Please design the panel that closes the front end of the robot's chassis. The chassis is a downward-open channel of 2.5 mm S235 sheet, 395 mm wide inside, from 88 to 312.5 mm above the floor, with inside corners of 2.5 mm radius. Heights below are from the floor, sideways positions from the middle, plus to the robot's left.

- Bumper: four M5 screws from the front at ±120, heights 112 and 188. It takes the push of docking. It covers the panel out to ±190, from height 94 to 206, and goes on after the axle's screws.
- Depth camera on the outer face: two M3 screws at ±22.5, height 248. Its USB-C plug leaves backward at +36, same height.
- Charge leads cross from the bumper near the middle, between heights 130 and 185.
- Behind, at height 127, two M8 axle screws (13 mm heads) at ±150 and a pivot bolt (16 mm head) at 0 go in straight from the front.

The floor is dusty, at times wet. 20 a year.

This is a flat lid with holes, so I laser it from the same 2.5 mm S235 as the channel and weld it in flush with the channel's end. It closes the 395 mm opening, with 2.5 mm corners at the top to follow the bends. At the full 395 mm it would have no play, and a channel bent 0.5 mm narrow would not take it: so it is 394 mm wide, which leaves the weld a gap of 0.5 mm on each side. Powder coat covers panel and chassis together.

An M5 thread in 2.5 mm sheet has only three turns. The bumper's four holes are therefore 6.4 mm, for self-clinching nuts pressed in from behind.

The camera's screws pass through 3.4 mm holes into its body. Its plug gets an 18 × 12 mm window, set at +37 mm.

A 100 × 90 mm window with 10 mm corners, centred at height 156, passes the charge leads and, near its lower edge, the pivot bolt with its 16 mm head. It stops 65 mm short of the bumper's nuts, so the metal between them stays whole. Two 18 mm holes at ±150 let the 13 mm screw heads and their driver through. The bumper then covers the window and both holes against dust and splashes.

The model, in FreeCAD:

```python
"""Front panel."""

import FreeCAD as App
import Part
from FreeCAD import Vector

WHEEL_R = 127
CRADLE_LOCK_X = 150
BAR_ACCESS = 18
HULL_T, HULL_HALF, HULL_LOW, HULL_TOP = 2.5, 200, 88, 315
BUMPER_FRONT_Z = 150
BUMPER_SCREW_X, BUMPER_SCREW_Z = 120, 38
BUMPER_WINDOW = (100, 90)
DEPTH_CAMERA_Z = 248
DEPTH_CAMERA_SCREWS = 45
DEPTH_CAMERA_SOCKET = 36
DEPTH_CAMERA_WINDOW = (18, 12)
CLEAR = {2.5: 2.9, 3: 3.4, 4: 4.5, 5: 5.5, 6: 6.6, 8: 9}
CLINCH = {4: (5.4, 7.9, 2), 5: (6.4, 8.7, 2), 6: (8.7, 11, 4)}  # hole, body, height
PANEL_PLAY = 0.5  # on each side, for a channel bent slightly narrow; the weld fills it
Y = Vector(0, 1, 0)
SIDES = (1, -1)


def rect(w, h, radius, u, v):
    """A block through the panel, centred on x = u, z = v, with rounded corners."""
    block = Part.makeBox(w, HULL_T, h, Vector(u - w / 2, 0, v - h / 2))
    return block.makeFillet(radius, [e for e in block.Edges if e.BoundBox.YLength > HULL_T / 2])


def drilled(part, places, d):
    """Drills through the panel at places (x, z)."""
    return part.cut([Part.makeCylinder(d / 2, HULL_T, Vector(x, 0, z), Y) for x, z in places])


def clinched(part, places, m):
    """Holes for self-clinching nuts."""
    return drilled(part, places, CLINCH[m][0])


DEPTH_SCREWS = [(k * DEPTH_CAMERA_SCREWS / 2, DEPTH_CAMERA_Z) for k in SIDES]


def driver_holes(part, *places):
    """A straight driver reaches the axles' screws through these."""
    return drilled(part, [(x, WHEEL_R) for x in places], BAR_ACCESS)


def end_panel(bumper_z):
    """Closes the hull; its outer face lies on y = 0 and looks toward -y."""
    half = HULL_HALF - HULL_T - PANEL_PLAY
    top = HULL_TOP - HULL_T
    plate = Part.makeBox(2 * half, HULL_T, top - HULL_LOW, Vector(-half, 0, HULL_LOW))
    corners = [e for e in plate.Edges
               if e.BoundBox.YLength > HULL_T / 2 and e.CenterOfMass.z > top - 0.1]
    plate = plate.makeFillet(HULL_T, corners)
    bumper_screws = [(k * BUMPER_SCREW_X, bumper_z + j * BUMPER_SCREW_Z) for k in SIDES for j in SIDES]
    return clinched(plate, bumper_screws, 5)


panel = end_panel(BUMPER_FRONT_Z)
panel = panel.cut(rect(*BUMPER_WINDOW, 10, 0, BUMPER_FRONT_Z + 6))
panel = panel.cut(rect(*DEPTH_CAMERA_WINDOW, 3, DEPTH_CAMERA_SOCKET + 1, DEPTH_CAMERA_Z))
panel = drilled(panel, DEPTH_SCREWS, CLEAR[3])
panel = driver_holes(panel, -CRADLE_LOCK_X, CRADLE_LOCK_X)

result = panel
Part.show(result)
```
